A small robot's wheel gearmotor has to be held down on the body's floor and kept from turning, and must come out for repair. Measured from the gearbox's output face on the shaft axis, the gearbox is 16 mm in diameter and 14 long, followed by a 15.5 mm can with flats 12 mm apart, standing upright; the floor's inner face lies 13 mm below the axis, is 2 mm thick and has clearance holes for M2 screws 12.5 mm to either side, 6 mm behind the output face, while an 11.8 mm wide saddle rises from it under the gearbox and a wall stops the output face. The stalled motor twists with 0.11 N m, indoors, and 300 are needed a year.

The part must press the gearbox into its saddle and also stop 0.11 N m of twist. It is solid PLA, printed on its narrow end so that the layers run over the motor in unbroken arches from ear to ear.

The 16.2 mm bore is set 0.1 mm low, so its crown bears on the gearbox. The feet stop 0.5 mm above the floor, and the screws draw on that gap.

The last 4 mm narrow to a 12.2 mm slot that straddles the can's flats. This takes the twist by shape, not friction. The slot stays open below to pass the saddle.

Ears 7 mm high have 1.7 mm pilot holes for M2 x 8 self-tapping screws from below. After the floor and the gap, 5.5 mm of screw is left in the plastic. Walls round the gearbox are about 2.5 mm.

The model, in build123d:

```python
"""Motor clamp."""

from build123d import *

DOWN = (Align.CENTER, Align.CENTER, Align.MAX)
PLAY = 0.2  # round whatever drops into a printed pocket
LEAD_IN = 0.5
TAPPER_PILOT = 1.7
BODY_H = 30
AXLE_H = BODY_H / 2
FLOOR_T = 2
GEARBOX_D = 16
CAN_D = 15.5
CAN_FLATS = 12
CLAMP_L, CLAMP_KEY_L, CLAMP_T = 18, 4, 2.5  # its narrow end keys the can's flats
EAR_W, EAR_H, CLAMP_GAP = 31, 7, 0.5  # the screws draw on the gap under its ears
CLAMP_SCREW_Y, CLAMP_SCREW_IN = 12.5, 6

foot_y = FLOOR_T + CLAMP_GAP - AXLE_H
inner_z = -PLAY - CLAMP_L
with BuildPart() as clamp:
    with BuildSketch(Plane.XY.offset(inner_z)) as section:
        Circle(GEARBOX_D / 2 + CLAMP_T)
        with Locations((0, foot_y)):
            Rectangle(GEARBOX_D + 2 * CLAMP_T, -foot_y, align=(Align.CENTER, Align.MIN))
            Rectangle(EAR_W, EAR_H, align=(Align.CENTER, Align.MIN))
        fillet([v for v in section.vertices() if abs(v.Y - foot_y - EAR_H) < PLAY], LEAD_IN)
    extrude(amount=CLAMP_L)

    # the slot straddles the can's flats and the chassis's saddle
    with BuildSketch(Plane.XY.offset(inner_z)):
        Circle(CAN_D / 2 + PLAY)
        Rectangle(CAN_FLATS + PLAY, BODY_H, mode=Mode.INTERSECT)
        Rectangle(CAN_FLATS + PLAY, AXLE_H, align=(Align.CENTER, Align.MAX))
    extrude(amount=CLAMP_L, mode=Mode.SUBTRACT)

    # the bore's crown bears on the gearbox
    with Locations((0, -PLAY / 2, -PLAY)):
        Cylinder((GEARBOX_D + PLAY) / 2, CLAMP_L - CLAMP_KEY_L, align=DOWN, mode=Mode.SUBTRACT)
        Cone((GEARBOX_D + PLAY) / 2, (GEARBOX_D + PLAY) / 2 + LEAD_IN, LEAD_IN, align=DOWN, mode=Mode.SUBTRACT)
    with BuildSketch(Plane((0, foot_y, -CLAMP_SCREW_IN), (1, 0, 0), (0, 1, 0))):
        with GridLocations(2 * CLAMP_SCREW_Y, 0, 2, 1):
            Circle(TAPPER_PILOT / 2)
    extrude(amount=EAR_H, mode=Mode.SUBTRACT)

result = clamp.part
```
